We need the bone inside a toy dog's front leg, 400,000 a year for left and right together. A crank pin 4.5 mm across carries it on a throw of 3 mm. A fixed post, also 4.5 mm across, stands 15 mm above the crank's axis and must guide the leg so that it lifts and swings. The floor lies 48 mm below that axis. On the inner side turns the crank's disc, 12 mm across and centred on the axis. On the outer side a link, 7.8 mm wide at its eye, runs rearward from the pin, and disc and link leave 2.4 mm between them. The gearbox's wall lies 4.2 mm inward of the disc's outer face. Axle bosses stand 2.4 mm out from that wall around the post, and the belly's cloth reaches 2.3 mm out from it, 15 mm below the axis. Ahead of the post a second crank swings a link's eye in the leg's own layer; it sweeps 7.9 mm about a centre 13.9 mm ahead of the axis and 18.8 mm above it. A cloth sleeve 0.7 mm thick is glued over the foot. The crank pushes with up to 9 N before its clutch slips. The dog weighs 196 g and falls from 850 mm, and children bend legs sideways, so make it as stiff as the neighbours allow.

The 2.4 mm gap sets a flat plate 2 mm thick with ribs wherever the neighbours leave room, moulded in ABS for toughness in a fall. An eye of 4.7 mm takes the crank pin. Above it a slot of the same width, long enough for the 6 mm of lift, slides on the post.

The plate widens to 22.8 mm at the eye, where side bending peaks. Inner ribs 4.1 mm high stand 18.8 mm apart there, so the disc, which reaches 9 mm from the pin, turns between them. Outer ribs of 4.6 mm stop 7 mm below the pin, under the link.

The foot is 22 mm long and 12 mm wide, with a hollow rim of 1.2 mm wall for a sole. The sole is curved at 69 mm radius, so that the leg rolls as it swings.

The ribs end below the slot. By simple bending, a side pull of about 13 N at the sole already brings the plate there to 40 MPa, and that is the leg's weak spot.

The model, in CadQuery:

```python
"""Front leg. The origin is the middle of its eye, on the crank pin and not on the crank's axis; Y points up and Z to the outer side."""

import math
import cadquery as cq

CLOTH = 0.7
SOLE_R = 70
DRAFT = 1
RIB_DRAFT = 0.6
WALL = 1.2
PLAY = 0.2
EYE_BORE = 4.7
PLATE = 2
LEG_THROW = 3
GUIDE_RISE = 15
LEG_L = 45
SHANK_W = 8.4
BOOT_L = 22
BOOT_H = 18
BOOT_HOLE_D = 8
KNEE_W, KNEE_SPAN = 22.8, (-6, 4.5)  # a front leg is widest at its eye, where it is bent most
LEG_RIB_W, INNER_RIB_H, OUTER_RIB_H, INNER_RIB_FOOT, OUTER_RIB_TOP = 2, 4.1, 4.6, -10.5, -7  # the outer ribs end below the side link
SHANK_EDGE = ((SHANK_W / 2, BOOT_H - LEG_L - 1), *((KNEE_W / 2, z) for z in KNEE_SPAN), (SHANK_W / 2, GUIDE_RISE))


def boot_outline(height, inset=0):
    toe, ankle, top = BOOT_L / 2 - inset, SHANK_W / 2 + 1 - inset / 2, BOOT_H - LEG_L - inset
    shoulder = top - BOOT_H / 2 + inset / 2
    sole_r, sole_y = SOLE_R - CLOTH - inset, SOLE_R - LEG_L
    tip = sole_y - math.sqrt(sole_r**2 - toe**2)
    wire = (
        cq.Workplane("XY", origin=(0, 0, height))
        .moveTo(toe, tip)
        .lineTo(toe, shoulder)
        .lineTo(ankle, top)
        .lineTo(-ankle, top)
        .lineTo(-toe, shoulder)
        .lineTo(-toe, tip)
        .threePointArc((0, sole_y - sole_r), (toe, tip))
        .close()
        .val()
    )
    return wire.fillet2D(2.5 - inset, wire.Vertices())


def boot(side):
    """A flat foot, whose rim stands out to this height on both faces and makes the sole."""
    face = PLATE / 2
    lean = (side - face) * math.tan(math.radians(DRAFT))
    outer, inner = (
        cq.Workplane(obj=cq.Solid.makeLoft([boot_outline(face, low), boot_outline(side, high)], True))
        for low, high in ((0, lean), (WALL + 2 * lean, WALL + lean))
    )
    rim = outer.cut(inner)
    plate = cq.Workplane("XY").add(boot_outline(-face)).toPending().extrude(PLATE)
    return plate.union(rim).union(rim.mirror("XY"))


def shank_edge_at(y):
    """The point at this height on the shank's edge, between the boot and the knee."""
    (x0, y0), (x1, y1) = SHANK_EDGE[:2]
    return x0 + (x1 - x0) * (y - y0) / (y1 - y0), y


def shank_ribs(edge, height):
    """Ribs along both edges of a front leg, on its outer face."""
    return (
        cq.Workplane("XY", origin=(0, 0, PLATE / 2))
        .polyline([*edge, *((x - LEG_RIB_W, y) for x, y in reversed(edge))])
        .close()
        .extrude(height, taper=RIB_DRAFT)
        .mirror("YZ", union=True)
    )


foot, top = BOOT_H - LEG_L, GUIDE_RISE + LEG_THROW + PLAY
plate_plane = cq.Workplane("XY", origin=(0, 0, -PLATE / 2))
shank = plate_plane.moveTo(0, (foot + top) / 2).slot2D(top - foot + SHANK_W, SHANK_W, 90).extrude(PLATE)
knee = (
    cq.Workplane("XY", origin=(0, 0, -PLATE / 2))
    .polyline([*SHANK_EDGE, *((-x, z) for x, z in reversed(SHANK_EDGE))])
    .close()
    .extrude(PLATE)
)
outer_ribs = shank_ribs((SHANK_EDGE[0], shank_edge_at(OUTER_RIB_TOP)), OUTER_RIB_H)
inner_ribs = shank_ribs((shank_edge_at(INNER_RIB_FOOT), *SHANK_EDGE[1:3]), INNER_RIB_H).mirror("XY")  # the crank disc turns between them

holes = (
    cq.Workplane("XY", origin=(0, 0, -PLATE))
    .moveTo(0, BOOT_HOLE_D - LEG_L)
    .circle(BOOT_HOLE_D / 2)
    .moveTo(0, 0)
    .circle(EYE_BORE / 2)
    .moveTo(0, GUIDE_RISE)
    .slot2D(2 * (LEG_THROW + PLAY) + EYE_BORE, EYE_BORE, 90)  # slides on the guide boss
    .extrude(2 * PLATE)
)

result = boot(6).union(shank).union(knee).union(outer_ribs).union(inner_ribs).cut(holes)
```
